Power, signals and air enter a robot through a small terminal box on its foot. The box needs a lid that carries the three connectors.

- Box rim: 160 × 66 mm outside with 6 mm corners, opening 128 × 54 mm, with an M6 earth screw inside and a 2 mm gasket of solid rubber, to be squeezed to 1.6 mm.
- Lid screws: M6, at x ±72, y ±19 from the centre.
- Power connector: M40 thread, 50 mm flange outside, nut 46 mm across flats inside. It carries 400 V.
- Signal connector: M28 thread, 38 mm flange, nut 32 mm across flats.
- Air union: M16 thread, 22 mm flange, nut 19 mm across flats.
- Plugs are pulled and pushed by hand at each change of site; the shop is oily and dusty, IP54.
- 300 needed a year.

Everything on this lid is a hole in a flat sheet, so it is laser-cut in one pass from 3 mm 5052 aluminium and painted. There is nothing to bend or tap.

The three connectors have to share an opening 128 mm long. They sit in one row on the centreline: power at x -31, air at 8, signal at 39. The flanges then stand 3 mm apart on one side of the air union and 1 mm on the other. At least 8 mm of sheet remains between the holes. Inside, the power nut is 53.1 mm across its corners, in an opening 54 mm high. That leaves 0.4 mm a side, less than the 0.55 mm of play in the connector's and screws' holes, so the nut is set with two flats along the long sides.

Holes are 0.5 mm over the thread: 40.5, 16.5 and 28.5 mm. The outline repeats the box's rim, 160 × 66 mm with 6 mm corners, so the gasket is covered all round, and four 6.6 mm holes take the M6 screws.

Covered is not pressed, though. The screws leave 144 mm of each long side free. To squeeze solid rubber by a fifth takes at least 1 MPa, or 12 N per mm of length on the two 6 mm rims, and that would bow the sheet by 5 × 12 × 144⁴ / (384 × 70,000 × 148.5) = 6.5 mm, where the whole squeeze is 0.4 mm. With solid rubber the lid misses IP54: oil and dust get in halfway along. So the gasket's designer is asked for soft closed-cell nitrile foam instead, 3 mm thick, held at 2 mm by a spacer 10 mm across round each screw. It presses back with about 0.06 MPa, or 0.7 N per mm. That bows the sheet by 0.4 mm, or 0.6 mm with the holes counted, so 0.4 mm of the foam's 1 mm of squeeze is left at the middle, and the joint stays shut all round.

Paint and gasket part the lid from the earthed box, so without an earth of its own a loose 400 V core could make it live under the hand that pulls the plug. One more hole, 5.5 mm at x 16, y 19 from the centre, therefore takes an M5 screw with a sealing washer under its head. Its middle lies 9 mm or more from the connectors' flanges and nuts. Inside, a spot 12 mm across is masked from the paint, and there a nut and a toothed washer clamp a 4 mm² lead that runs to the box's earth screw.

CAD program (OpenSCAD, mm):

```openscad
// Connector plate. Its centre lies at x 0, y 37; z runs outward from its inner face.

$fn = 96;

CLEARANCE_M5 = 5.5;
CLEARANCE_M6 = 6.6;
PANEL_W = 160;
PANEL_H = 66;
PANEL_MID = 37;
PANEL_T = 3;
PANEL_CORNER = 6;
POWER_AT = [-31, PANEL_MID];
AIR_AT = [8, PANEL_MID];
SIGNAL_AT = [39, PANEL_MID];
POWER_THREAD = 40;
SIGNAL_THREAD = 28;
LID_EARTH = [16, PANEL_MID + 19];  // an M5 screw for the earth lead; a spot 12 mm across stays bare round it on the inner face

CONNECTOR_SCREWS = [for (x = [-72, 72], y = [PANEL_MID - 19, PANEL_MID + 19]) [x, y]];


module panel_outline() {
    translate([0, PANEL_MID])
        offset(r = PANEL_CORNER)
            square([PANEL_W - 2 * PANEL_CORNER, PANEL_H - 2 * PANEL_CORNER], center = true);
}


module holes(d, points) {
    for (p = points)
        translate(p)
            circle(d = d);
}


// A laser-cut plate: outline less holes (d, places).
module connector_plate() {
    linear_extrude(PANEL_T)
        difference() {
            panel_outline();
            holes(POWER_THREAD + 0.5, [POWER_AT]);
            holes(SIGNAL_THREAD + 0.5, [SIGNAL_AT]);
            holes(16.5, [AIR_AT]);
            holes(CLEARANCE_M5, [LID_EARTH]);
            holes(CLEARANCE_M6, CONNECTOR_SCREWS);
        }
}


connector_plate();
```
